This is the bottom flange of a drone's wing spar, the one that lift pulls in tension. There is one in each wing, 600 a year.

Along the wing from the root face, the spar runs from 9 to 1,898 mm. Its two upright webs have outer faces 52 mm apart and are glued to the flange's upper side. The wing's lower skin is glued beneath. It is straight along the span but curved across the flange: it all but touches the rear edge, and lies below the front edge by 1.6 mm at the root and 2.3 mm at the tip. Adhesive fills this wedge. The spar is 56 mm deep overall at the root and 38 mm at the tip. A joiner tube inside it takes over the bending inboard of a bush at 412 mm. The wing lifts with 1,590 N at 6 g, spread along the span and centred 830 mm out. Expect hard landings, and keep the wing light.

The spar's own moment is highest at the outer bush, and comes only from the lift outboard of it. If the lift falls off evenly from root to tip, 448 N of it lies inboard, on average 0.21 m from the bush, and gives no relief there. The moment is 1,590 x (0.830 - 0.412) + 448 x 0.21 = 759 N m. The flange middles are 51 mm apart there, so this one pulls with about 14.9 kN.

A flat strip 52 mm wide covers both webs. At 1.5 mm thick it has 78 mm² and runs at 191 MPa. In 7075-T6 that is about two-fifths of yield, which leaves a margin for hard landings. A thin strip also keeps the metal far from the spar's middle, where it works best.

The skin is straight along the span, and the adhesive takes up its curve across the flange, so the part is stock strip sawn to 1,889 mm, with no taper and no bend. It has no holes: everything is bonded to it, and the full section carries the tension.

The model, in build123d:

```python
"""Lower spar cap. x runs outboard from its inner end, 9 mm out from the root face; z runs up from the middle of its thickness."""

from build123d import *

WING_SPAN = 1904
CAP_W = 52
CAP_T = 1.5
BEARING_L = 25
ROOT_BUSH_S = (9, 9 + BEARING_L)
ROOT_RIB_T = ROOT_BUSH_S[0]
END_RIB_T = 6
FROM_LEFT = (Align.MIN, Align.CENTER)
SPAR_S = (ROOT_RIB_T, WING_SPAN - END_RIB_T)

with BuildPart() as cap:
    with BuildSketch():
        Rectangle(SPAR_S[1] - SPAR_S[0], CAP_W, align=FROM_LEFT)
    extrude(amount=CAP_T / 2, both=True)

result = cap.part
```
